Two sizes of servo motor must bolt to the same gearbox through this part. Measure z from the case's seat towards the motor.

- Case: bore 62 mm; six M6 threads on a 74 circle, the first level with the axis, starting at z −6.
- Taper bearing: its outer ring's back is at z −8 and pushes outwards with 3 kN. Its cage, under 54 mm across, needs 2 mm of room.
- Worm nose: 35 mm diameter, ending at z 17, bored 19 mm for the motor shaft; seal 35 × 52 × 7.
- Small motor: 80 mm square, pilot 70 × 3, M6 on 90 at 45°, shaft 35 long.
- Large motor: 110 mm square, pilot 95 × 3, M8 on a circle of 115 or 130 at 45°, shaft 40 long.
- Each shaft must enter the nose by at least 25 mm.
- Oil-tight towards the case; 20,000 a year.

Both motors have to find their own pilot and bolts on one face, so I stack the seats. The large motor sits at z 27, with a 95 mm recess 4 deep and four slots 8.5 wide for bolts at 55 to 66 mm radius. The small one sits on the recess's floor at z 23, with a 70 mm pilot bore and four M6 threads. An 81 mm square relief lets its corners in. The shafts then enter the nose by 30 and 29 mm.

It is die-cast A380. A solid 110 mm slab would cast badly, so the 10 mm plate is pocketed down to a 3 mm skin between 3 mm ribs.

The spigot centres the flange and also backs the bearing: 3 kN on its 587 mm² end ring is 5 MPa. It carries an O-ring, and the seal sits in a 52 mm bore through it. Six screws take the thrust at 500 N each, with their heads in notches beside the pilot bore.

CAD program (CadQuery, mm):

```python
"""Servo flange."""

import math
import cadquery as cq

STOCK, DRAFT, CORE_DRAFT = 0.5, 1.5, 3  # die castings
FLANGE_PLAY = 0.03
SCREW_HOLE = 6.6
LEAD_IN = 0.8
GLAND_W = 2.7
GLAND_DEPTH = 1.55
GLAND_AT = 4
FLANGE_W, FLANGE_R, FLANGE_H, PLATE_T, NECK_R, FLANGE_FLOOR = 110, 6, 27, 10, 41, 6
RECESS_D, RECESS_DEPTH, RECESS_RIM, FLANGE_RIM = 95, 4, 2, 2.5
SLOT_W, SLOT_FROM, SLOT_TO = 8.5, 55, 66
RIB_W, RIB_ANGLE, SLOT_RIB_W = 3, 21, 16
ARC_R, ARC_W = 40, 3.5
ARCS = [(16, 21), (76, 28), (143, 21)]  # start, angle; those beside the motor's threads stop 3 short of them
FLANGE_PCD, FLANGE_N, NOTCH_R, SEAL_BOSS_R = 74, 6, 6, 29.5
FLANGE_SPIGOT = 8
CAGE_D, CAGE_ROOM = 54.5, 2  # the spigot clears the front bearing's cage
PILOT_D, PILOT_DEPTH, PILOT_LEAD_IN = 70, 4, 0.5  # servo 80 input: pilot 70
SERVO_PCD, SERVO_THREAD, SERVO_W, SERVO_R = 90, (6, 1, 12), 81, 7.5
FRONT_BEARING = (35, 62, 18)
INPUT_SEAL = (35, 52, 7)
SEAL_BOSS_TOP, SERVO_SEAT = FLANGE_FLOOR + 1, FLANGE_H - RECESS_DEPTH


def polar(r, n, start=0):
    """Places on a circle about z, each turned outward."""
    return [cq.Location((0, 0, 0), (0, 0, 1), start + i * 360 / n) * cq.Location((r, 0, 0)) for i in range(n)]


FLANGE_HOLES = polar(FLANGE_PCD / 2, FLANGE_N)
SERVO_HOLES = polar(SERVO_PCD / 2, 4, 45)


def turned(*outline):
    """A body of revolution about z, from (radius, z) corners."""
    return cq.Workplane("XZ").polyline(outline).close().revolve(360, (0, 0, 0), (0, 1, 0))


def drafted(profile, z, height, draft):
    """The faces of a sketch, drawn out from z (down if height is negative) and narrowing."""
    inset = abs(height) * math.tan(math.radians(draft))
    solids = []
    for face in profile:
        start = face.outerWire()
        end = start.offset2D(-inset, "intersection")[0]
        solids.append(cq.Solid.makeLoft([start.moved(cq.Location((0, 0, z))), end.moved(cq.Location((0, 0, z + height)))]))
    return cq.Workplane(obj=cq.Compound.makeCompound(solids))


def arc_slot(r, width, start, angle, z):
    """The outline of a round-ended slot along an arc about z."""
    def at(radius, degrees):
        return radius * math.cos(math.radians(degrees)), radius * math.sin(math.radians(degrees))

    inner, outer, middle, end = r - width / 2, r + width / 2, start + angle / 2, start + angle
    return (
        cq.Workplane()
        .moveTo(*at(outer, start))
        .threePointArc(at(outer, middle), at(outer, end))
        .tangentArcPoint(at(inner, end), relative=False)
        .threePointArc(at(inner, middle), at(inner, start))
        .tangentArcPoint(at(outer, start), relative=False)
        .close()
        .val()
        .moved(cq.Location((0, 0, z)))
    )


def seat(d, floor, mouth, lead_in=LEAD_IN):
    """A bore with a lead-in at its mouth."""
    return turned((0, floor), (d / 2, floor), (d / 2, mouth - lead_in), (d / 2 + lead_in * math.tan(math.pi / 6), mouth), (0, mouth))


def tap_drill(d, pitch, depth):
    """The drill for a blind thread, and how deep its point goes."""
    return round(d - pitch, 1), round(depth + 1.6 * pitch + 0.18 * (d - pitch), 1)


def tapped(d, pitch, depth):
    """A blind tapped hole, down from z = 0."""
    drill, tip = tap_drill(d, pitch, depth)
    return turned((0, 0), (d / 2, 0), (d / 2, -depth), (drill / 2, -depth), (drill / 2, 0.18 * drill - tip), (0, -tip))


def spigot_cut(bore, play, length):
    """What is turned off a spigot under the face z = 0: face, O-ring gland, lead-in and end."""
    r, floor = (bore - play) / 2, bore / 2 - GLAND_DEPTH
    near, far = GLAND_W / 2 - GLAND_AT, -GLAND_W / 2 - GLAND_AT
    return turned((r + 20, 0), (r, 0), (r, near), (floor, near), (floor, far), (r, far), (r, 0.5 - length),
                  (r - 0.5, -length), (0, -length), (0, -length - 2), (r + 20, -length - 2))


def flange_casting():
    back, face, spigot, end = FLANGE_H - PLATE_T, FLANGE_H + STOCK, FRONT_BEARING[1] / 2 + STOCK, -FLANGE_SPIGOT - STOCK
    boss = SEAL_BOSS_TOP + STOCK

    plate = cq.Sketch().rect(FLANGE_W, FLANGE_W).vertices().fillet(FLANGE_R)
    neck = turned((0, end), (spigot - 0.25, end), (spigot, -STOCK), (NECK_R, -STOCK), (NECK_R + 0.3, back - 4), (NECK_R + 5.5, back), (0, back))
    flange = drafted(plate, back, face - back, DRAFT).union(neck)
    screw_boss_r = NOTCH_R + RIB_W
    screw_boss_end_r = screw_boss_r - (back + STOCK) * math.tan(math.radians(DRAFT))
    screw_boss = turned((0, -STOCK), (screw_boss_end_r, -STOCK), (screw_boss_r, back), (0, back)).val()
    for hole in FLANGE_HOLES:
        flange = flange.union(cq.Workplane(obj=screw_boss.moved(hole)))
    motor_bosses = cq.Sketch().push(SERVO_HOLES).slot(14 - 10.5, 10.5, 90)  # bosses for the motor's screws
    flange = flange.union(drafted(motor_bosses, back, -10.5, DRAFT))

    # four diagonal slots, and sixteen pockets between ribs
    slots = cq.Sketch().push(polar((SLOT_FROM + SLOT_TO) / 2, 4, 45)).slot(SLOT_TO - SLOT_FROM, SLOT_W + 0.7)
    flange = flange.cut(drafted(slots, face, back - face, 2))
    pockets = (
        cq.Sketch()
        .rect(FLANGE_W - 2 * FLANGE_RIM, FLANGE_W - 2 * FLANGE_RIM)
        .circle(RECESS_D / 2 + RECESS_RIM, mode="s")
        .rect(SERVO_W + 2 * RECESS_RIM, SERVO_W + 2 * RECESS_RIM, mode="s")
    )
    for angle, width in ((0, RIB_W), (RIB_ANGLE, RIB_W), (-RIB_ANGLE, RIB_W), (45, SLOT_RIB_W)):
        pockets = pockets.rect(2 * FLANGE_W, width, angle, mode="s").rect(2 * FLANGE_W, width, angle + 90, mode="s")
    pockets = pockets.vertices().fillet(1)
    flange = flange.cut(drafted(pockets, face, 2.5 - PLATE_T, CORE_DRAFT))

    # six arcs in the floor of the recess, and the throat with its notches for the screws
    arc_top, arc_depth = SERVO_SEAT + STOCK, 6
    arc_floor_w = ARC_W - 2 * arc_depth * math.tan(math.radians(CORE_DRAFT))
    for start, angle in ARCS:
        for turn in (0, 180):
            mouth = arc_slot(ARC_R, ARC_W, turn - start, -angle, arc_top)
            floor = arc_slot(ARC_R, arc_floor_w, turn - start, -angle, arc_top - arc_depth)
            flange = flange.cut(cq.Workplane(obj=cq.Solid.makeLoft([mouth, floor])))
    half_turn = cq.Location((0, 0, 0), (0, 0, 1), 180)
    throat = (
        cq.Sketch()
        .circle(PILOT_D / 2 - 0.3)
        .push([hole * half_turn for hole in FLANGE_HOLES])
        .circle(NOTCH_R)
        .reset()
        .clean()
    )
    flange = flange.cut(drafted(throat, SERVO_SEAT + STOCK, FLANGE_FLOOR - SERVO_SEAT - STOCK, 2))
    flange = flange.union(turned((0, FLANGE_FLOOR), (SEAL_BOSS_R + 0.5, FLANGE_FLOOR), (SEAL_BOSS_R, boss), (0, boss)))

    # gussets
    ribs = cq.Sketch().push(polar((SEAL_BOSS_R + NECK_R) / 2, FLANGE_N, 180 / FLANGE_N)).rect(NECK_R - SEAL_BOSS_R, RIB_W)
    gussets = turned((SEAL_BOSS_R + 1, FLANGE_FLOOR), (PILOT_D / 2, FLANGE_FLOOR), (PILOT_D / 2, back + 2)).intersect(
        drafted(ribs, FLANGE_FLOOR, SERVO_SEAT - FLANGE_FLOOR, CORE_DRAFT)
    )
    return flange.union(gussets)


recess = (
    cq.Workplane(origin=(0, 0, SERVO_SEAT))
    .rect(SERVO_W, SERVO_W)
    .extrude(RECESS_DEPTH)
    .edges("|Z")
    .fillet(SERVO_R)
    .union(cq.Workplane(origin=(0, 0, SERVO_SEAT)).circle(RECESS_D / 2).extrude(RECESS_DEPTH))
)

flange = (
    flange_casting()
    .cut(spigot_cut(FRONT_BEARING[1], FLANGE_PLAY, FLANGE_SPIGOT))
    .cut(cq.Workplane(origin=(0, 0, FLANGE_H)).rect(FLANGE_W + 2, FLANGE_W + 2).extrude(2 * STOCK))
    .cut(recess)
    .cut(seat(PILOT_D, SERVO_SEAT - PILOT_DEPTH, SERVO_SEAT, PILOT_LEAD_IN))
    .cut(cq.Workplane(origin=(0, 0, SEAL_BOSS_TOP)).circle(SEAL_BOSS_R + 0.5).extrude(1))
    .cut(seat(INPUT_SEAL[1], -FLANGE_SPIGOT, SEAL_BOSS_TOP))
    .cut(cq.Workplane(origin=(0, 0, -FLANGE_SPIGOT)).circle(CAGE_D / 2).extrude(CAGE_ROOM))
    .cut(cq.Workplane().polarArray(FLANGE_PCD / 2, 0, 360, FLANGE_N).circle(SCREW_HOLE / 2).extrude(FLANGE_H))
)
thread = tapped(*SERVO_THREAD).translate((0, 0, SERVO_SEAT)).val()
for hole in SERVO_HOLES:
    flange = flange.cut(cq.Workplane(obj=thread.moved(hole)))

result = flange
```
